- Forearm half of a child's wrist-driven hand, worn in rain and sand. 200 a year, each to its wearer's measurements.
- Datum: wrist centre; X to the fingers, Y to the thumb, Z up.
- Padded arm: within y ±24, below z 21.
- Hand: turns 30° on 6.06 mm pivots along Y. This part's ears fit between |y| 24.2 and 27.4. The hand's 15 mm bays end at radius 19.3, dip 8° when closed, and stop against the ears: 7.9 N m either way.
- A dome of radius 27.8 turns with the hand.
- Cords: from 6 mm drums at (-69, 0) and (-81, ±7) to (-0.2, 0, 30.9) and (-2.8, ±5.6, 30.5); the outer ones turn 25° outward.
- Drum heads: 10 mm, out at the top. Cover: z 23 to 26, 15.3 mm wells to z 28.8, screws at (-58, -1.5) and (-89, 0).
- Light holder: slides back to x -36 on a seat at z 37; ball catch 6 × 7 mm.
- Straps: 30 mm wide behind x -40, 20 mm behind x -75.

Each shell has its own size and curved cord ways inside, so it is laser-sintered in PA12, which needs no mould and no supports.

The wrist stop decides the ears. Each is a solid 2.7 mm hub of 13 mm radius with a spur out to 19 mm. The spur tapers, so that one flank meets the bay when the hand is closed and the other when it is open. 7.9 N m puts about 280 N on each spur, some 28 MPa at its 9 mm root; 4 mm reliefs keep that root free of sharp corners. The bores are reamed to 6.2 mm to run on the pivots.

The wall is 3.3 mm with a bead round the edges. A raised spine holds the drums. Its grooves are open toward the arm, so powder falls out, and its three mouths open on a 5 mm radius to spare the cords. A dovetail with a tapered nose takes the light holder. The front strap passes through slots beside the spine; the rear one loops round bars under the flanks.

The part in build123d (millimetres):

```python
"""Forearm shell."""

import math
from bisect import bisect
from itertools import accumulate
from build123d import *

SIDES = (1, -1)
PLAY = 0.3  # between printed faces that slide
LEAD_IN = 0.3
WRIST_TRAVEL = 30  # from the open hand to the fist, and from stop to stop: it draws 13.4 to 15.8 mm of cord
ARCH_EAR, FOREARM_EAR, HAND_EAR = (21.8, 24.2), (24.5, 27.2), (27.9, 32)
EAR_R = 7
HUB_R = 13
HUB_NECK = 20
SPUR_END, SPUR_ROOT_R, SPUR_LEAD = 19, 4, 0.5  # each hub has a tapered spur, which rocks in a bay of the hand's wall
BAY_W = 15
BAY_DIP = 8
WRIST_BORE = 6.2
ARCH_R = 27.8
ARCH_GAP = 0.5
CORD_D = 1
FOREARM = [(-96, -31.5, 31.5, -27, 27, 1.95, 2.15, 0), (-71, -30.5, 30.5, -27.5, 27.5, 2.15, 2.15, 0),
           (-41, -29, 29, -27, 27, 2.15, 2.15, 0), (-10, -27.5, 27.5, -26.5, 26.5, 2.15, 2.15, 0)]
SPINE = [(-95.5, -19, 19, 10, 30, 2.6, 3, 16), (-90, -20, 20, 10, 33.6, 3.4, 3, 16), (-81, -20.5, 20.5, 10, 34, 4.4, 3, 16), (-62, -19, 19, 10, 34, 4, 3, 17),
         (-34, -18, 18, 13, 34.5, 3, 3, 19), (-17, -14, 14, 20, 34.3, 2.4, 3, 25.5), (-7, -11, 11, 24, 33.9, 2.7, 3, 28.6),
         (-1.5, -7.8, 7.8, 26.5, 33.4, 3.2, 3.2, 30), (2, -3.3, 3.3, 27.6, 33.1, 3, 3, 30.4)]  # a full nose, for walls round the cords
FOREARM_WALL, BEAD_H, BEAD_W, BEAD_TOP, BEAD_FALL, NOSE_ROUND = 3.3, 1.4, 5, -4.5, 1.5, 0.8
FOREARM_EDGE = [(-10, -10.5), (-44, -11.5), (-84, -13), (-96, -7)]
VENT_R, VENT_PITCH, VENT_FIRST, VENTS, VENT_ROWS = 4.6, 8, -30, 8, (3, 21)  # rows: degrees above level
STRAP_FRONT = -40
STRAP_W = 30
STRAP_SLOT = [(0, 19.5), (21, 19.5), (24, 26.6), (17.8, 26.6), (13.8, 23), (0, 23)]  # y, z
REAR_STRAP_W = 20
REAR_STRAP_PLACE = Pos(-74.6, 0, 0) * Rot(0, -8, 0)
BAR_Y, BAR_Z, BAR_R, BAR_SLOT = (27, 30.4), (-15, -10.5), 1.55, 3  # the rear strap is looped round a bar under each flank
WHEELS = {"thumb": (-81, 7), "front": (-69, 0), "outer": (-81, -7)}
WHEEL_D = 10
DISH_D, DISH_Z = 15, (33.2, 34.4)  # the spine is dished round each wheel
WELL_D = 15.3
DRUM_D = 6
CHAMBER_D, CHAMBER_TOP, CHAMBER_BEVEL = WELL_D + 2 * PLAY, 32, 0.8
CHAMBER_OPEN_L, CHAMBER_OPEN_W = 10, 18  # the front chamber is open to the two grooves that pass it
COVER_Z, COVER_RIM, COVER_END = (23, 26), 8.3, 4.3
COVER_SCREWS = [(-58, -1.5), (-89, 0)]
GROOVE_W, GROOVE_TOP, GROOVE_END = 3, 31.4, -12  # behind the nose the cords run in grooves that are open toward the arm
FAIRLEAD_W, FAIRLEAD_H, FAIRLEAD_ROUND, FAIRLEAD_BEND_R, FAIRLEAD_RUN = 2.6, 1.6, 0.6, 8, 2.3  # the cords' ways through the nose
BELL_R, BELL_ANGLE = 5, 44  # their mouths open on this radius, further than a cord turns
THROAT_X, THROAT_Y, THROAT_Z, THROAT_YAW = -2.8, 5.6, 30.5, 25  # where a side mouth begins, and how far it points outward
SPINE_WAYS = {  # the side of the drum that the cords leave, and the throat of their mouth
    "thumb": (1, Pos(THROAT_X, THROAT_Y, THROAT_Z) * Rot(0, 0, THROAT_YAW)),
    "front": (1, Pos(-0.2, 0, 30.9)),
    "outer": (-1, Pos(THROAT_X, -THROAT_Y, THROAT_Z) * Rot(0, 0, -THROAT_YAW)),
}
SEAT_X, SEAT_W, SEAT_Z, SEAT_FLARE = (-36, -21), 16, 37, 2.5
BACK_WALL_T, BACK_WALL_W, BACK_WALL_TOP, SEAT_CHEEK_L = 4.5, 22, 40.5, 5
RAIL_L, RAIL_NECK, RAIL_W, RAIL_H, RAIL_LEAD = 12.5, 9, 11.4, 2.2, 0.8  # dovetail
DETENT_X = 6
DETENT_L = 7
DETENT_COLLAR_D = 6.5
DETENT_COLLAR_T = 1
DETENT, DETENT_SEAT, DETENT_DRAIN = Pos(SEAT_X[0] + DETENT_X, 0, SEAT_Z + RAIL_H), 5.92, 4


def section(row, relief, count):
    """The outline of one row; relief(x, y) raises or sinks its upper half."""
    x, y0, y1, z0, z1, above, below, mid = row
    y, half, edges = (y0 + y1) / 2, (y1 - y0) / 2, []
    for high, power in ((z1 - mid, above), (z0 - mid, below)):
        fine = []
        for k in range(401):
            turn = k * math.pi / 400
            across = y + half * math.copysign(abs(math.cos(turn)) ** (2 / power), math.cos(turn))
            rise = math.sin(turn) ** (2 / power) if 0 < k < 400 else 0
            fine.append((across, mid + rise * (high + (relief(x, across) if relief and high > 0 else 0))))
        run = [0, *accumulate(math.dist(a, b) for a, b in zip(fine, fine[1:]))]
        points = [Vector(x, *fine[0])]
        for k in range(1, count):
            i = bisect(run, s := run[-1] * k / count) - 1
            t = (s - run[i]) / (run[i + 1] - run[i])
            points.append(Vector(x, *(a + (b - a) * t for a, b in zip(fine[i], fine[i + 1]))))
        ways = [Vector(0, 0, math.copysign(run[-1] / count, way * high)) for way in SIDES]
        edges.append(Edge.make_spline([*points, Vector(x, *fine[-1])], ways, parameters=list(range(count + 1)), scale=False))
    return Wire(edges)


def even(rows, count):
    """Rows at even steps, on curves that pass through the given ones and never overshoot them."""
    steps = [math.hypot(b[0] - a[0], max(abs(v - u) for u, v in zip(a[1:5], b[1:5]))) for a, b in zip(rows, rows[1:])]
    rates = [[(v - u) / h for u, v in zip(a, b)] for a, b, h in zip(rows, rows[1:], steps)]
    slopes = [rates[0], *([2 * p * q / (p + q) if p * q > 0 else 0 for p, q in zip(a, b)] for a, b in zip(rates, rates[1:])), rates[-1]]
    out = []
    for i in range(count):
        s, k = i * sum(steps) / (count - 1), 0
        while k < len(steps) - 1 and s > steps[k]:
            s, k = s - steps[k], k + 1
        t, h = s / steps[k], steps[k]
        out.append([(1 + 2 * t) * (1 - t) ** 2 * a + t * (1 - t) ** 2 * h * p + t * t * (3 - 2 * t) * b + t * t * (t - 1) * h * q
                    for a, b, p, q in zip(rows[k], rows[k + 1], slopes[k], slopes[k + 1])])
    return out


def body(rows, relief=None, at=Plane.XY, sections=18):
    """A smooth solid along X through the rows."""
    return Solid.make_loft([at * section(row, relief, 24 if relief else 12) for row in even(rows, sections)])


def grown(rows, by, start=0, end=0):
    """The rows, larger all round by so much, with their first and last x shifted."""
    shifts = [start, *[0] * (len(rows) - 2), end]
    return [(x + dx, y0 - by, y1 + by, z0 - by, z1 + by, *rest) for dx, (x, y0, y1, z0, z1, *rest) in zip(shifts, rows)]


def side_plane(y=0):
    """A sketch plane in x and z at y; it extrudes toward -Y."""
    return Plane.XZ.offset(-y)


def outline(*points, mode=Mode.ADD):
    """A polygon in the open sketch, whichever way round its corners are listed."""
    area = sum(a[0] * b[1] - a[1] * b[0] for a, b in zip(points, (*points[1:], points[0])))
    return Polygon(*(points if area > 0 else points[::-1]), align=None, mode=mode)


def flexed(x, z, angle):
    """A point of a side view after its link has closed by angle."""
    c, s = math.cos(math.radians(angle)), math.sin(math.radians(angle))
    return x * c + z * s, z * c - x * s


def cross_hole(d, x=0, mouths=()):
    """Cuts a bore along Y through the open part, with a lead-in at each mouth (y, the way it faces)."""
    with Locations(Pos(x, 0, 0) * Rot(90, 0, 0)):
        Cylinder(d / 2, 3 * HAND_EAR[1], mode=Mode.SUBTRACT)
    for y, way in mouths:
        with Locations(Pos(x, y, 0) * Rot(-90 * way, 0, 0)):
            Cone(d / 2 - LEAD_IN, d / 2 + 3 * LEAD_IN, 4 * LEAD_IN, mode=Mode.SUBTRACT)


ON_BASE = (Align.CENTER, Align.CENTER, Align.MIN)
HANGING = (Align.CENTER, Align.CENTER, Align.MAX)


def cover_outline(more):
    (x, y), front, (first, _), (last, _) = WHEELS["thumb"], WHEELS["front"][0], *COVER_SCREWS
    side, end = y + COVER_RIM + more, COVER_END + more
    half = [(first + end, COVER_RIM + more + 1), (front, COVER_RIM + more + 1.5), (x + 4, side), (x - 6, side), (last - end, y)]
    with BuildSketch() as shape:
        outline(*half, *((u, -v) for u, v in half[::-1]))
        fillet(shape.vertices(), 3 + more)
    return shape.sketch


def dovetail(height, wider=0):
    """The rail's section over the seat, its flanks run on to that height."""
    neck = RAIL_NECK / 2 + wider
    top = neck + (RAIL_W - RAIL_NECK) / 2 * height / RAIL_H
    return [(-neck, 0), (neck, 0), (top, height), (-top, height)]


def spine_way(wheel):
    """The way of a wheel's cords: where they leave the drum, enter the nose, and turn toward their mouth."""
    (x, y), (side, throat) = WHEELS[wheel], SPINE_WAYS[wheel]
    corner = (throat * Pos(-FAIRLEAD_RUN, 0, 0)).position
    start = Vector(x, y + side * (DRUM_D + CORD_D) / 2, corner.Z)
    return start, start + (corner - start) * ((GROOVE_END - x) / (corner.X - x)), corner


def fairlead(wheel):
    """The cords' way through the nose. It bends toward their channels in the hand, and ends in a bell mouth."""
    (_, entry, corner), throat = spine_way(wheel), SPINE_WAYS[wheel][1]
    across = Plane(throat * Plane.YZ.location)
    with BuildPart() as lead:
        with BuildLine() as way:
            FilletPolyline(throat.position, corner, entry, radius=FAIRLEAD_BEND_R)
        with BuildSketch(across):
            RectangleRounded(FAIRLEAD_W, FAIRLEAD_H, FAIRLEAD_ROUND)
        sweep(path=way.wire())
        for k in range(5):
            ahead, under = flexed(0, BELL_R, k * BELL_ANGLE / 4)
            flare = BELL_R - under
            with BuildSketch(across.offset(ahead)):
                with Locations((0, -flare / 4)):
                    RectangleRounded(FAIRLEAD_W + 2 * flare, FAIRLEAD_H + 1.5 * flare, FAIRLEAD_ROUND + flare / 2)
        loft()
    return lead.part


def wheel_room():
    """A wheel's chamber, the bore for its head."""
    wall, bore = CHAMBER_D / 2, WHEEL_D / 2 + PLAY
    with BuildPart() as room:
        with BuildSketch(side_plane()):
            outline((0, COVER_Z[0]), (wall, COVER_Z[0]), (wall, CHAMBER_TOP - CHAMBER_BEVEL), (wall - CHAMBER_BEVEL, CHAMBER_TOP),
                    (bore, CHAMBER_TOP), (bore, DISH_Z[0]), (DISH_D / 2, DISH_Z[1]), (0, DISH_Z[1]))
        revolve(axis=Axis.Z)
    return room.part


def rim_bead():
    """The thickened frame round the forearm shell's edges."""
    rear, front = FOREARM[0][0], FOREARM[-1][0]
    with BuildPart() as bead:
        add(body(grown(FOREARM, BEAD_H), sections=6))
        with BuildSketch(side_plane()) as field:
            outline((rear + BEAD_W, BEAD_TOP - BEAD_FALL), (front - BEAD_W, BEAD_TOP), (front - BEAD_W, 40), (rear + BEAD_W, 40))
            fillet(field.vertices(), 2)
        extrude(amount=40, both=True, mode=Mode.SUBTRACT)
    return bead.part


def vents():
    """Triangles that point up and down in turn, in rows on both flanks."""
    with BuildPart() as vent:
        with BuildSketch(side_plane(ARCH_EAR[0])) as triangle:
            with Locations((0, -VENT_R / 4)):
                RegularPolygon(VENT_R, 3, rotation=90)
            fillet(triangle.vertices(), 0.5)
        extrude(amount=-14)
    return [Pos(VENT_FIRST - k * VENT_PITCH, 0, 0) * Rot(90 - s * (90 - rise), 0, 0) * Rot(0, 180 * ((k + row + (s < 0) + 1) % 2), 0) * vent.part
            for s in SIDES for row, rise in enumerate(VENT_ROWS) for k in range(VENTS)]


rear, front = FOREARM[0][0], FOREARM[-1][0]
with BuildPart() as shell:
    add(body(FOREARM, sections=6))
    add(rim_bead())
    spine = body(SPINE, sections=30)
    add(spine.fillet(NOSE_ROUND, spine.faces().sort_by(Axis.X)[-1].edges()))
    add(body(grown(FOREARM, -FOREARM_WALL, -1, 1), sections=6), mode=Mode.SUBTRACT)
    with BuildSketch(side_plane()) as below:
        outline((0, FOREARM_EDGE[0][1]), *FOREARM_EDGE[1:], (rear - 4, FOREARM_EDGE[-1][1] + 2), (rear - 4, -40), (0, -40))
        fillet(below.vertices().sort_by_distance(FOREARM_EDGE[-2])[0], 20)
    extrude(amount=40, both=True, mode=Mode.SUBTRACT)
    Sphere(ARCH_R + ARCH_GAP, rotation=(90, 0, 0), mode=Mode.SUBTRACT)

    # Ears, each a solid hub with a spur. Its upper flank meets the bay's in the fist and its lower in the open hand; both run out in a relief
    flanks = ((1, BAY_DIP), (-1, BAY_DIP - WRIST_TRAVEL))
    root, tip = (math.sqrt(r ** 2 - (BAY_W / 2) ** 2) for r in (HUB_R, SPUR_END))
    upper, lower = ([flexed(x, way * BAY_W / 2, angle) for x in (0, tip)] for way, angle in flanks)
    reliefs = [flexed(root, way * (BAY_W / 2 + SPUR_ROOT_R), angle) for way, angle in flanks]
    for s in SIDES:
        with BuildSketch(side_plane(s * FOREARM_EAR[1])):
            with BuildLine():
                Polyline(*upper[::-1], *lower)
                RadiusArc(upper[1], lower[1], SPUR_END)
            make_face()
            Circle(HUB_R)
            with Locations(*reliefs):
                Circle(SPUR_ROOT_R, mode=Mode.SUBTRACT)
            outline((0, HUB_R - 0.5), (front - 1, HUB_NECK / 2), (front - BEAD_W + 1, EAR_R), (front - BEAD_W - 3, 4), (front - BEAD_W - 3, -EAR_R),
                    (front - 1, -HUB_NECK / 2), (0, 0.5 - HUB_R))
        extrude(amount=s * (FOREARM_EAR[1] - FOREARM_EAR[0]))
    chamfer(shell.edges().filter_by(GeomType.CIRCLE).group_by(Axis.X)[-1], SPUR_LEAD)
    cross_hole(WRIST_BORE, 0, [(s * FOREARM_EAR[0], -s) for s in SIDES])

    # Accessory seat: a platform that flares into the spine, back wall with its cheeks, dovetail with a tapered nose, and the detent's bore
    for z, flare in ((SEAT_Z, 0), (SEAT_Z - 1.2, 0), (SEAT_Z - 5.5, SEAT_FLARE), (SEAT_Z - 8, SEAT_FLARE)):
        with BuildSketch(Plane.XY.offset(z)):
            with Locations((sum(SEAT_X) / 2 - 0.8, 0)):
                RectangleRounded(SEAT_X[1] - SEAT_X[0] + 1.6 + 2 * flare, SEAT_W + 2 * flare, 1.5 + 2 * flare)
    loft(ruled=True)
    with BuildSketch(Plane.XY.offset(BACK_WALL_TOP)):
        with Locations((SEAT_X[0] - BACK_WALL_T, 0)):
            RectangleRounded(BACK_WALL_T + SEAT_CHEEK_L, BACK_WALL_W, 1, align=(Align.MIN, Align.CENTER))
        with Locations((SEAT_X[0], 0)):
            Rectangle(SEAT_CHEEK_L, SEAT_W, align=(Align.MIN, Align.CENTER), mode=Mode.SUBTRACT)
    extrude(amount=-10)
    fillet(shell.edges().group_by(Axis.Z)[-1], 0.6)
    for x, lead in ((0, 0), (RAIL_L - 2 * RAIL_LEAD, 0), (RAIL_L, RAIL_LEAD)):
        with BuildSketch(Plane.YZ.offset(SEAT_X[0] + x)):
            with Locations((0, SEAT_Z)):
                outline(*dovetail(RAIL_H - lead / 2, -lead))
    loft(ruled=True)
    with Locations(DETENT):
        Cylinder(DETENT_SEAT / 2, DETENT_L, align=HANGING, mode=Mode.SUBTRACT)
        Cylinder(DETENT_COLLAR_D / 2 + 0.2, DETENT_COLLAR_T, align=HANGING, mode=Mode.SUBTRACT)
        Cylinder(DETENT_DRAIN / 2, 3 * DETENT_L, align=HANGING, mode=Mode.SUBTRACT)  # drains it, and lets a punch at it

    # Tensioner chamber and cord grooves, open from inside the shell, and the fairleads of the nose
    extrude(Plane.XY.offset(COVER_Z[0]) * cover_outline(1.4), amount=4)
    extrude(Plane.XY.offset(COVER_Z[1]) * cover_outline(PLAY), amount=-9, mode=Mode.SUBTRACT)
    for x, y in WHEELS.values():
        add(Pos(x, y, 0) * wheel_room(), mode=Mode.SUBTRACT)
    with BuildSketch(Plane.XY.offset(CHAMBER_TOP)):
        outline(*WHEELS.values())
    extrude(amount=-8, mode=Mode.SUBTRACT)
    with Locations(*((x, y, COVER_Z[1]) for x, y in COVER_SCREWS)):
        Cylinder(1.7 / 2, 6, align=ON_BASE, mode=Mode.SUBTRACT)  # pilot of a 2.2 mm tapping screw
    for wheel in WHEELS:
        drum, nose, _ = spine_way(wheel)
        with BuildSketch(Plane.XY.offset(GROOVE_TOP)):
            SlotCenterPoint(((drum.X + nose.X) / 2, (drum.Y + nose.Y) / 2), (nose.X, nose.Y), GROOVE_W)
        extrude(amount=-11, mode=Mode.SUBTRACT)
        add(fairlead(wheel), mode=Mode.SUBTRACT)
    with Locations((*WHEELS["front"], GROOVE_TOP)):
        Box(CHAMBER_OPEN_L, CHAMBER_OPEN_W, GROOVE_TOP - COVER_Z[1], align=HANGING, mode=Mode.SUBTRACT)

    # Strap slots, and the rear strap's bars between their posts
    with BuildSketch(Plane.YZ.offset(STRAP_FRONT + 1)):
        for s in SIDES:
            outline(*((s * y, z) for y, z in STRAP_SLOT))
    extrude(amount=-STRAP_W - 2, mode=Mode.SUBTRACT)
    post_x = STRAP_FRONT - STRAP_W - 0.5
    feet = [(REAR_STRAP_PLACE * Pos(x, 0, BAR_Z[0])).position.Z - 0.5 for x in (0, -REAR_STRAP_W)]
    for s in SIDES:
        with BuildSketch(side_plane(s * BAR_Y[1])):
            outline((post_x, BEAD_TOP - BEAD_FALL), (post_x, feet[0] + 1), (post_x - 1, feet[0]), (rear + 2, feet[1]), (rear + 0.2, feet[1] + 3),
                    (rear + 0.2, FOREARM_EDGE[-1][1] + 1), (rear + BEAD_W - 1, FOREARM_EDGE[-1][1] + 1), (rear + BEAD_W, BEAD_TOP - BEAD_FALL - 0.5))
        extrude(amount=s * (BAR_Y[1] - BAR_Y[0]))
    across = Plane(REAR_STRAP_PLACE * Pos(-REAR_STRAP_W / 2, 0, 0) * Plane.YZ.location)
    with BuildSketch(across):
        with Locations((0, BAR_Z[1] + BAR_SLOT)):
            Rectangle(3 * BAR_Y[1], 20, align=(Align.CENTER, Align.MAX))
    extrude(amount=REAR_STRAP_W / 2 + 0.5, both=True, mode=Mode.SUBTRACT)
    with BuildSketch(across):
        with Locations(*((s * sum(BAR_Y) / 2, sum(BAR_Z) / 2) for s in SIDES)):
            RectangleRounded(BAR_Y[1] - BAR_Y[0], BAR_Z[1] - BAR_Z[0], BAR_R)
    extrude(amount=REAR_STRAP_W / 2 + 1, both=True)
    add(vents(), mode=Mode.SUBTRACT)

result = shell.part
```
